- Closes an oval opening in the canopy of an unmanned aircraft, flush with the skin. It is to be dark, so that the pilot can tell the top from below.
- Opening: 56.2 long by 22.2 wide, made of four arcs, with end radii of 7.1. Its centre is at y 164 from the nose tip, on the centre line, where the skin is at about z 286, measured up from the floor on which the aircraft stands.
- The surrounding skin is 0.7 thick and curves both ways.
- A frame crosses below at y 191 to 194. Its top is cut down flat over a width of 22, to 5 under the outer skin on the centre line and about 2 under it at the ends of the cut.
- Load: air pressure up to 540 Pa. It is never opened.
- Two a year; dry weather.

The visible face has to continue a doubly curved skin, and only two are needed a year. Printing in dark resin gives the curve and the colour without a tool or paint.

The face is 56 by 22 mm, which leaves 0.1 mm all round for glue. A flat-edged plug would have only the 0.7 mm skin edge to hold it, so a flange reaches 4 mm under the skin on every side. The flange begins 0.8 mm below the outer surface: skin plus a 0.1 mm glue line. It is 1.1 mm thick and ends 1.9 mm deep, about 3 mm clear of the lowered frame on the centre line. The frame is cut flat while the skin falls away to both sides, so only about 0.9 mm is left at the flange's edges. The face itself is 1.3 mm thick and overlaps the flange by 0.5 mm in depth, which joins the two. The panel goes in from inside the shell.

The part in FreeCAD (millimetres):

```python
"""Oval panel."""

import math
import FreeCAD as App
import Part
from FreeCAD import Vector

UPPER = 1
SKIN = {UPPER: 0.7}
GLUE = 0.1
CHINE_Z, CHINE_T = 240, 3.5
SWEEP, APEX_HALF = 74.25, 12
ROWS = {
    UPPER: [(0, 245, 22, 2, 1), (70, 259, 50, 2, 2), (135, 272, 72, 2, 3), (250, 288, 108, 2, 3), (400, 297, 140, 2.2, 3), (700, 298, 156, 2.8, 3),
            (1050, 299, 152, 3.4, 3), (1200, 292, 136, 3, 3), (1350, 282, 132, 2.8, 3), (1492, 265, 126, 2.5, 3), (1540, 256, 124, 2.5, 3)],
}
CANOPY = [(0, 0), (125, 0), (165, 9), (195, 13), (250, 9), (380, 1.5), (450, 0), (1540, 0)]  # y, height over the ridge
CANOPY_HALF = 30
EDGE_RUN = 14  # over which the wing swells from its sharp edge
LAND, LAND_RUN = 7, 8  # flat rim by which each shell is bonded on the chine strip, and the run of its blend
STATIONS = [50, 52, 56, 62, 70, 84, 102, 125, 145, 168, 192, 220, 247, 290, 345, 400, 455, 505, 557, 610, 665, 722, 785, 845, 905, 980, 1045, 1085, 1120, 1146, 1172, 1200, 1230,
            1265, 1311, 1350, 1385, 1415, 1442, 1467, 1490, 1504, 1512, 1515]
ACROSS = sorted({s * u / 100 for u in (*range(0, 100, 4), 98.5, 100) for s in (1, -1)})  # shares of the half span
OVAL_Y, OVAL_LENGTH, OVAL_WIDTH, OVAL_END_R = 164, 56, 22, 7
FIN_TOP = 371


def faired(rows, y):
    """The row at y, on cubics that pass through the given rows without overshoot."""
    k = min(max(sum(r[0] <= y for r in rows) - 1, 0), len(rows) - 2)
    step = rows[k + 1][0] - rows[k][0]
    t, values = (y - rows[k][0]) / step, []
    for c in range(1, len(rows[0])):
        rates = [(b[c] - a[c]) / (b[0] - a[0]) for a, b in zip(rows, rows[1:])]
        slopes = [rates[0], *(2 * p * q / (p + q) if p * q > 0 else 0 for p, q in zip(rates, rates[1:])), rates[-1]]
        start = (1 + 2 * t) * rows[k][c] + t * step * slopes[k]
        end = (3 - 2 * t) * rows[k + 1][c] + (t - 1) * step * slopes[k + 1]
        values.append((1 - t) ** 2 * start + t * t * end)
    return values


def half_span(y):
    return APEX_HALF + y / math.tan(math.radians(SWEEP))


def swell(x, half, fullness):
    return (1 - min(abs(x) / half, 1) ** fullness) ** 2


def rise(x, edge, run):
    """From 0 at the edge to 1, over about this run."""
    return math.expm1((x * x - edge * edge) / (2 * edge * run)) / math.expm1(-edge / (2 * run))


def contour(side, x, y):
    """Height of the outer surface: the flat rim, the thin wing, the swell of ridge or belly on it, and the canopy."""
    centre, half, fullness, wing = faired(ROWS[side], y)
    base, edge = CHINE_Z + side * CHINE_T / 2, half_span(y) - LAND
    x, rim = min(abs(x), edge), swell(edge, half, fullness)
    high = wing * rise(x, edge, EDGE_RUN) + (abs(centre - base) - wing) * (swell(x, half, fullness) - rim) / (1 - rim)
    if side == UPPER:
        high += faired(CANOPY, y)[0] * swell(x, CANOPY_HALF, 3)
    return base + side * high * rise(x, edge, LAND_RUN)


def skin_slope(side, x, y):
    return contour(side, x + 0.5, y) - contour(side, x - 0.5, y)


def skin_z(side, x, y, depth=0):
    return contour(side, x, y) - side * depth * math.hypot(1, skin_slope(side, x, y))


def skin_line(side, y, depth=0):
    """The whole section at y, with its flat rims."""
    edge, rim_z = half_span(y) - LAND, CHINE_Z + side * (CHINE_T / 2 - depth)
    heights = [rim_z, *(skin_z(side, u * edge, y, depth) for u in ACROSS[1:-1]), rim_z]
    points = [Vector(u * edge, y, z) for u, z in zip(ACROSS, heights)]
    crown = Part.BSplineCurve()
    crown.interpolate(Points=points, Parameters=ACROSS, InitialTangent=Vector(edge, 0, 0), FinalTangent=Vector(edge, 0, 0))
    rim = Vector(LAND, 0, 0)
    return [Part.makeLine(points[0] - rim, points[0]), crown.toShape(), Part.makeLine(points[-1], points[-1] + rim)]


def closed(a, b):
    a_start, a_end = a[0].Vertexes[0].Point, a[-1].Vertexes[-1].Point
    b_start, b_end = b[0].Vertexes[0].Point, b[-1].Vertexes[-1].Point
    return Part.Wire([*a, Part.makeLine(a_end, b_end), *b[::-1], Part.makeLine(b_start, a_start)])


def layer(side, outer, inner):
    sections = [closed(skin_line(side, y, outer), skin_line(side, y, inner)) for y in STATIONS]
    return Part.makeLoft(sections, True, False, False, 8)


def patch(plan, side, outer, inner):
    """The layer between two depths, inside an outline seen from above."""
    return plan.extrude(Vector(0, 0, FIN_TOP)).common(layer(side, outer, inner))


def oval(grow=0):
    """An oval of four arcs round the canopy's dark panel."""
    a, b, r = OVAL_LENGTH / 2 + grow, OVAL_WIDTH / 2 + grow, OVAL_END_R + grow
    flank = ((a - r) ** 2 + b * b - r * r) / (2 * (b - r))
    x, y = r * (flank - b) / (flank - r), (a - r) * flank / (flank - r)
    arcs = []
    for s in (1, -1):
        start, end = Vector(s * x, OVAL_Y - s * y, 0), Vector(s * x, OVAL_Y + s * y, 0)
        arcs.append(Part.Arc(start, Vector(s * b, OVAL_Y, 0), end).toShape())
        arcs.append(Part.Arc(end, Vector(0, OVAL_Y + s * a, 0), Vector(-s * x, OVAL_Y + s * y, 0)).toShape())
    return Part.Face(Part.Wire(arcs))


panel = patch(oval(), UPPER, 0, 1.3)
flange = patch(oval(4), UPPER, SKIN[UPPER] + GLUE, 1.9)  # bonding flange

result = panel.fuse(flange).removeSplitter()
Part.show(result)
```
